We need 1,000 plates a year to close a vacuum chamber (-60 kPa) and carry two suction modules. Datum: plate centre. Outline 80 x 55, up to 8 thick.

Chamber side: the base opens to 2.2 mm from the edge, except a pad at x > 34, y -16 to -5, and 6.6 mm posts round four M3 screws at (±22.85, ±15), which enter 5 mm, and dowels 3 and 4 mm at (0, -15.6) and (0, 14.4), 3 proud. Seals: O-rings 78 x 1 at the edge, 3.5 x 1 at each screw.

Module side, from centres at x = ±20.1: air arrives in seven rows 5.5 apart in X, nine places 6 apart in Y, rows shifted -0.6 and +0.6 in turn, starting with -0.6. Places (±11, -17.4) and (±11, 18.6) instead take M2 screws, 375 N each, reaching 3.4 deep, inside 3.3 mm sleeves sunk 0.5. A pin 2.4 x 3 enters at (-8.25, 3).

118 separate airways must cross this plate and miss the seals, posts and screws. It is 6061-T6, 6 mm thick, milled and drilled from both sides, then anodised.

The outer airways nearly reach the edge, so the O-ring groove is squeezed into a band 0.8 to 2.2 mm inside it. It is 0.8 mm deep and squeezes the 1 mm cord by 20 %.

Each air bore is 1.6 mm wide from the module side and narrows to 0.6 mm for the last 1.2 mm. At full width, the outermost would break into the groove. The outlets furthest out in Y are moved in to 24.2 mm, which leaves 0.8 mm of wall, and 0.5 mm at two corners.

Two outlets face the base's pad, so slots 0.5 mm deep lead them into the chamber.

The M2 holes are blind, so no air leaks along their threads. Shallow 3.4 mm seats locate the sleeves. The dowel holes are 0.1 mm over size, so the plate lifts off freely.

CAD program (FreeCAD, mm):

```python
"""Restrictor plate. The origin is the centre of its chamber side; the modules sit on top, at z = 6."""

import math

import FreeCAD as App
import Part
from FreeCAD import Vector

BODY_L, BODY_W = 80, 55
PLATE_T = 6
CORNER, EDGE = 0.8, 0.4  # chamfers: upright corners, all other edges
MOUTH = 0.3  # lead-in of holes
ROWS, CUPS_IN_ROW = 7, 9
ROW_PITCH, CUP_PITCH, STAGGER = 5.5, 6, 1.2
SCREW_ROWS, SCREW_CUPS = (1, 5), (1, 7)  # these places take a screw in place of a cup
TILE_L = 40
TILE_GAP = 0.2
KEY_HOLE_D = 2.8
KEY_HOLE_DEPTH = 3.5
TILE_SCREW_D = 2
TILE_SCREW_PITCH = 0.4
SLEEVE_D = 3.3
SLEEVE_PLAY = 0.1
SLEEVE_SEAT = 0.5
TILE_TAP_DEPTH, TILE_DRILL_DEPTH = 4.3, 4.9
AIR_D, OUTLET_D, OUTLET_L = 1.6, 0.6, 1.2  # wide toward the cup, narrow where it passes the O-ring and the posts
OUTLET_Y = 24.2  # no outlet stands further out: the outermost lie off their bores' axes, and leave a wall to the O-ring groove
GROOVE_W = 1.4
GROOVE_DEPTH = 0.8
GROOVE_LAND = 0.8
FEED_W, FEED_DEPTH, FEED_L = 1.5, 0.5, 5.5  # slots that lead the bores over the base's pad into the chamber
CHAMBER_L = 68
RIM_W = 2.2
LEDGE_R = 2
PORT_Y = -10.5
PORT_PAD_W = 11
BODY_SCREW_D = 3
POST_RING_SEAT = 5.5
DOWEL_D = 3
KEY_DOWEL_D = 4
DOWEL_SLIP = 0.1
DOWEL_SLIP_DEPTH = 3.5
REAM_STOCK, REAM_RUN_OUT = 0.2, 0.6
DRILL_POINT = 140
TILE_X = [side * (TILE_L + TILE_GAP) / 2 for side in (-1, 1)]


def site(row, cup):
    """A place in the pattern, from the middle of the tile."""
    return (row - (ROWS - 1) / 2) * ROW_PITCH, (cup - (CUPS_IN_ROW - 1) / 2) * CUP_PITCH + (row % 2 - 0.5) * STAGGER


def cell(row, cup):
    """The middle between four places, of which (row, cup) is the first."""
    return (row + 1 - ROWS / 2) * ROW_PITCH, (cup + 1 - CUPS_IN_ROW / 2) * CUP_PITCH


def on_both_tiles(points):
    return [(middle + x, y) for middle in TILE_X for x, y in points]


def four(x, y):
    return [(-x, -y), (x, -y), (x, y), (-x, y)]


SCREWS = [site(row, cup) for row in SCREW_ROWS for cup in SCREW_CUPS]
CUPS = [site(row, cup) for row in range(ROWS) for cup in range(CUPS_IN_ROW) if site(row, cup) not in SCREWS]
OUTLETS = [(x, max(-OUTLET_Y, min(y, OUTLET_Y))) for x, y in CUPS]
KEY = cell(1, 4)
BORES, TILE_SCREWS, KEYS = on_both_tiles(CUPS), on_both_tiles(SCREWS), on_both_tiles([KEY])
BODY_SCREWS = four(TILE_X[1] + cell(3, 6)[0], cell(3, 6)[1])
DOWELS = {d: (0, site(0, cup)[1] + CUP_PITCH / 2) for d, cup in ((DOWEL_D, 1), (KEY_DOWEL_D, 6))}
FEEDS = [(x + FEED_W / 3 - FEED_L / 2, y) for x, y in BORES if x > CHAMBER_L / 2 and abs(y - PORT_Y) < PORT_PAD_W / 2]


def copies(shape, points, z=0):
    return [shape.translated(Vector(x, y, z)) for x, y in points]


def point_length(d):
    return d / 2 / math.tan(math.radians(DRILL_POINT / 2))


def turned(*profile):
    """A solid of revolution about Z from (radius, z) corners."""
    corners = [Vector(r, 0, z) for r, z in profile]
    face = Part.Face(Part.makePolygon(corners + corners[:1]))
    return face.revolve(Vector(0, 0, 0), Vector(0, 0, 1), 360)


def drilled(d, depth, seat_d, seat_depth, mouth=0):
    """The room of a blind hole under z = 0: a drill's shank and point, a tapped or reamed length and a lead-in."""
    r = seat_d / 2
    top = [(r + mouth, 0), (r, -mouth)] if mouth else [(r, 0)]
    return turned((0, 0), *top, (r, -seat_depth), (d / 2, -seat_depth), (d / 2, -depth), (0, -depth - point_length(d)))


def reamed(d, depth, over=0):
    """The room of a blind hole for a dowel, reamed so much over its size."""
    return drilled(d - REAM_STOCK, depth + REAM_RUN_OUT, d + over, depth, MOUTH)


def block(length, width, height):
    """A box that stands on z = 0, centred on the origin."""
    return Part.makeBox(length, width, height, Vector(-length / 2, -width / 2, 0))


def upright_edges(solid):
    return [e for e in solid.Edges if e.BoundBox.ZLength > 0.1]


def level_edges(solid):
    return [e for e in solid.Edges if e.BoundBox.ZLength < 0.1]


def seal_block(inset):
    """A block as deep as the groove, with its sides so far inside the body's."""
    solid = block(BODY_L - 2 * inset, BODY_W - 2 * inset, GROOVE_DEPTH)
    return solid.makeFillet(LEDGE_R + RIM_W - inset, upright_edges(solid))


def feed_slot():
    r = FEED_W / 2
    x = FEED_L / 2 - r
    outline = Part.Wire([
        Part.LineSegment(Vector(-x, -r, 0), Vector(x, -r, 0)).toShape(),
        Part.Arc(Vector(x, -r, 0), Vector(x + r, 0, 0), Vector(x, r, 0)).toShape(),
        Part.LineSegment(Vector(x, r, 0), Vector(-x, r, 0)).toShape(),
        Part.Arc(Vector(-x, r, 0), Vector(-x - r, 0, 0), Vector(-x, -r, 0)).toShape(),
    ])
    return Part.Face(outline).extrude(Vector(0, 0, FEED_DEPTH))


bore_end = OUTLET_L + point_length(AIR_D - OUTLET_D)
bore = turned((0, bore_end - point_length(AIR_D)), (AIR_D / 2, bore_end), (AIR_D / 2, PLATE_T), (0, PLATE_T))
outlet = Part.makeCylinder(OUTLET_D / 2, bore_end)
tile_hole = drilled(TILE_SCREW_D - TILE_SCREW_PITCH, TILE_DRILL_DEPTH, TILE_SCREW_D, TILE_TAP_DEPTH)
sleeve_seat = Part.makeCylinder((SLEEVE_D + SLEEVE_PLAY) / 2, SLEEVE_SEAT)
key_hole = turned(
    (0, 0),
    (KEY_HOLE_D / 2 + MOUTH, 0),
    (KEY_HOLE_D / 2, -MOUTH),
    (KEY_HOLE_D / 2, -KEY_HOLE_DEPTH),
    (0, -KEY_HOLE_DEPTH - point_length(KEY_HOLE_D)),
)
dowel_holes = {place: reamed(d, DOWEL_SLIP_DEPTH, DOWEL_SLIP) for d, place in DOWELS.items()}

plate = block(BODY_L, BODY_W, PLATE_T)
plate = plate.makeChamfer(CORNER, upright_edges(plate))
plate = plate.makeChamfer(EDGE, level_edges(plate))
plate = plate.cut(seal_block(GROOVE_LAND).cut(seal_block(GROOVE_LAND + GROOVE_W)))
plate = plate.cut(copies(Part.makeCylinder(POST_RING_SEAT / 2, GROOVE_DEPTH), BODY_SCREWS))
plate = plate.cut(copies(feed_slot(), FEEDS))
plate = plate.cut(copies(Part.makeCylinder(BODY_SCREW_D / 2, PLATE_T), BODY_SCREWS))
for place, hole in dowel_holes.items():
    upturned = hole.rotated(Vector(0, 0, 0), Vector(1, 0, 0), 180)
    plate = plate.cut(copies(upturned, [place]))
plate = plate.cut(copies(key_hole, KEYS, PLATE_T))
plate = plate.cut(copies(tile_hole, TILE_SCREWS, PLATE_T))
plate = plate.cut(copies(sleeve_seat, TILE_SCREWS, PLATE_T - SLEEVE_SEAT))
plate = plate.cut(copies(bore, BORES))
plate = plate.cut(copies(outlet, on_both_tiles(OUTLETS)))

result = plate
Part.show(result)
```
